Design an android's eyeball: it is seen from half a metre, so the white must look smooth. Two per figure, 40 a year.

Take its centre as datum, looking along -y. It turns ±25° about a vertical 2 mm pin through the centre. The pin is held by an arm from behind, 4 mm thick, with a round end of radius 3 that narrows to 2.5 at y = 19. A flat link, 2 mm thick with a rounded end of radius 2.6, also comes from behind. It works a second vertical 2 mm pin at x = 7.5, with 20 N, or 80 N if the servo stalls. Both parts lie at mid height, and both pins are glued into the eye.

The lids' inner surface is a sphere of radius 12.5. A clear iris is glued on in front: a cap of a 12 mm radius sphere, 1.5 mm thick, flat behind.

Everything that moves this eye enters from behind, so the ball is nearly solid with two pockets that run into each other. No straight-pull mould would form them with the cross holes, and at 40 a year resin printing makes them in one go with a fine surface.

The radius is 12 mm: it continues the iris's curve and stays 0.5 mm inside the lids. A flat at y = -10.5 seats the iris.

The arm's pocket is 4.3 mm high and widens to the rear at about 26° each side, so the arm stays clear at ±25°. The link's pocket is 2.3 mm high and lies on the side of the second pin.

Two holes of 2.05 mm run right through from top to bottom for the glued pins. The link's pin is held over about 7 mm above and below its pocket, so even 80 N presses with only 3 MPa.

CAD program (CadQuery, mm):

```python
"""Eyeball. It looks along -y; the carrier's arm and the gaze link enter from behind."""

import cadquery as cq

EYE_R = 12
GAZE_CRANK = 7.5
IRIS_Y = -10.5

iris_flat = cq.Workplane("XZ", origin=(0, IRIS_Y, 0)).rect(18, 18).extrude(2.5)

arm_slot = (
    cq.Workplane("XY")
    .polyline([(-3.4, -3.4), (3.4, -3.4), (3.4, -0.6), (10, 13), (-10, 13), (-3.4, -0.6)])
    .close()
    .extrude(4.3 / 2, both=True)
)

link_slot = (
    cq.Workplane("XY")
    .polyline([(2, -3.2), (10.5, -3.2), (15, 8), (9, 13), (2, 13)])
    .close()
    .extrude(2.3 / 2, both=True)
)

pin_holes = (
    cq.Workplane("XY", origin=(0, 0, -13))
    .pushPoints([(0, 0), (GAZE_CRANK, 0)])
    .circle(2.05 / 2)
    .extrude(26)
)

eye = (
    cq.Workplane("XY")
    .sphere(EYE_R)
    .cut(iris_flat)
    .cut(arm_slot)
    .cut(link_slot)
    .cut(pin_holes)
)

result = eye
```
